A wheeled workshop machine rests at the front on two feet, and must stay put when its hose is tugged. Please design the foot.

It grips a horizontal steel bar, 22 mm in diameter, whose centre is 32 mm above the floor. The bar is straight for 117 mm either side of the machine's middle, and each foot is centred 88 mm from the middle. At that point the bar has a 5 mm hole in its underside for a 6.3 mm tapping screw with a 12 mm washer. Nothing metal may touch the floor.

With a full sack, each foot carries about 100 N. Floors are concrete or wood, dry, and sometimes near freezing. We build 4,000 machines a year, so 8,000 feet.

Grip on the floor and on the bar both ask for rubber, so the foot is one block of natural rubber, compression moulded. Its section is the same along the bar, apart from the screw hole, which a side pin forms.

The bore is 21.6 mm for the 22 mm bar, and its mouth is only 17 mm wide, so the foot snaps on and clasps. One screw from below keeps it from turning or being pulled off. The screw's seat lies 14 mm above the floor in a 13 mm counterbore, which keeps the head clear.

The block widens downwards to about 48 mm, and is 30 mm long. About 1,000 mm² of flat sole then carries 100 N, or 0.1 MPa. Two 9 mm cores through the thick lower corners save rubber and shorten the cure, with 4.5 mm left beneath them.

CAD program (FreeCAD, mm):

```python
"""Foot. The origin is on the bar's axis, midway along the foot; y points up, with the floor at y = -32, and z runs along the bar."""

import FreeCAD as App
import Part
from FreeCAD import Vector

TUBE_D = 22
FRONT_Z = 32
FOOT_W = 30
FOOT_CORES = ((-14.5, -23), (14.5, -23))
FOOT_SEAT, FOOT_BORE, FOOT_HOLE = 18, 13, 6.6  # seat of the foot's screw

z0 = -FOOT_W / 2
outline = [(-26, -FRONT_Z), (26, -FRONT_Z), (13, 11), (-13, 11), (-26, -FRONT_Z)]
profile = Part.makePolygon([Vector(x, y, z0) for x, y in outline])
foot = Part.Face(profile).extrude(Vector(0, 0, FOOT_W))
foot = foot.makeFillet(5, [e for e in foot.Edges if e.BoundBox.ZLength > FOOT_W / 2])

# clasps the tube
tube = Part.makeCylinder(TUBE_D / 2 - 0.2, FOOT_W, Vector(0, 0, z0))
mouth = Part.makeBox(17, TUBE_D, FOOT_W, Vector(-17 / 2, 0, z0))
cores = [Part.makeCylinder(4.5, FOOT_W, Vector(x, y, z0)) for x, y in FOOT_CORES]
foot = foot.cut(tube.fuse(mouth))
for core in cores:
    foot = foot.cut(core)

floor = Vector(0, -FRONT_Z, 0)
up = Vector(0, 1, 0)
bore = Part.makeCylinder(FOOT_BORE / 2, FRONT_Z - FOOT_SEAT, floor, up)
hole = Part.makeCylinder(FOOT_HOLE / 2, FRONT_Z - (TUBE_D / 2 - 3), floor, up)
foot = foot.cut(bore).cut(hole)

result = foot.removeSplitter()
Part.show(result)
```
